A small screw drive closes each finger of a robot hand, and this body holds it together. The datum is the face where it seats on the finger's bracket, which has an M8 × 0.5 thread 6 mm deep. A 5.56 mm push rod slides out through that thread. Its cross pin, 2.5 mm thick and 5 mm long, comes 1 mm inside the mouth at full grip. Behind, a screw collar between two 9 mm thrust bearings makes a stack 8.8 mm long, whose front face lies 13.5 mm behind the datum. A gearmotor closes the stack over a 0.2 mm shim: its shoulder is 27.5 mm behind the datum, and its 5 mm nose has 2 mm of M10 × 0.5 thread and then a 9 mm pilot. The whole drive must draw out through a 12.6 mm hole. It pulls 133 N in use and holds 560 N when the fingertip is pushed. Make 800 a year.

Rod, bearings and motor must share one axis, so this is a turned part, with guide bore and bearing seat cut in one chucking. 6061 machines cleanly and is strong enough.

The 5.6 mm guide is nearly 18 mm long. Its mouth opens to 6.1 mm for 1.6 mm, because the cross pin's corners sweep 5.6 mm. Behind it one 9 mm bore takes both the bearings and the motor's pilot, so the motor centres itself on the same surface. Then comes the M10 thread with its run-out.

Outside, the body is 12 mm over bearings and motor thread, which leaves 1.5 and 1 mm of wall, and 10 mm over the guide. A closing finger pulls the housing against its bracket, so the shoulder and not the thread carries the load: 560 N on about 25 mm² is 22 MPa. Two flats, 9 mm across and next to the shoulder, take a thin spanner.

CAD program (FreeCAD, mm):

```python
"""Drive housing."""

import FreeCAD as App
import Part
from FreeCAD import Vector

MOTOR_D = 12
MOTOR_NOSE_D = 10
MOTOR_NOSE_L = 5
FINE_PITCH = 0.5
NOSE_D, NOSE_L, SEAT_TAPPED, SEAT_CORE, MOUTH_D, MOUTH_L = 8, 6, 2.8, 3.6, 6.1, 1.6
BEARING_D = 9
THRUST_W = 4
COLLAR_W = 0.8
SHIM_T = 0.2
END_PLAY = 0.02
ROD_D = 5.6

thrust_top = -13.5
collar_top = thrust_top - THRUST_W
thrust_z = collar_top - COLLAR_W - THRUST_W
motor_z = thrust_z - SHIM_T - END_PLAY - MOTOR_NOSE_L


def turned(*points):
    """Half section of a round piece, from (diameter, z) pairs."""
    corners = [Vector(d / 2, 0, z) for d, z in points]
    return Part.Face(Part.makePolygon(corners + corners[:1]))


HOUSING_NECK, HOUSING_FLATS = (10, 2), (9, -5)  # across, and where each ends: over the thrust bearing, from the shoulder


def motor_seat(z, top):
    """Bore from the motor's face at z: its thread and run-out, then one diameter up to top for its pilot and the bearings."""
    core = MOTOR_NOSE_D - FINE_PITCH
    return [(MOTOR_NOSE_D, z), (MOTOR_NOSE_D, z + SEAT_TAPPED), (core, z + SEAT_TAPPED), (core, z + SEAT_CORE), (BEARING_D, z + SEAT_CORE), (BEARING_D, top)]


neck, neck_end = HOUSING_NECK[0], thrust_top + HOUSING_NECK[1]
section = turned(*motor_seat(motor_z, thrust_top), (ROD_D, thrust_top), (ROD_D, NOSE_L - MOUTH_L - 0.1), (MOUTH_D, NOSE_L - MOUTH_L), (MOUTH_D, NOSE_L), (NOSE_D - 0.7, NOSE_L),
                 (NOSE_D, NOSE_L - 0.35), (NOSE_D, 0.9), (NOSE_D - 0.7, 0.9), (NOSE_D - 0.7, 0), (neck, 0), (neck, neck_end), (MOTOR_D, neck_end - 1), (MOTOR_D, motor_z))
housing = section.revolve(Vector(0, 0, 0), Vector(0, 0, 1), 360)

width, low = HOUSING_FLATS
depth = (MOTOR_D - width) / 2
for y in (-MOTOR_D / 2, width / 2):
    housing = housing.cut(Part.makeBox(2 * MOTOR_D, depth, -low, Vector(-MOTOR_D, y, low)))

result = housing
Part.show(result)
```
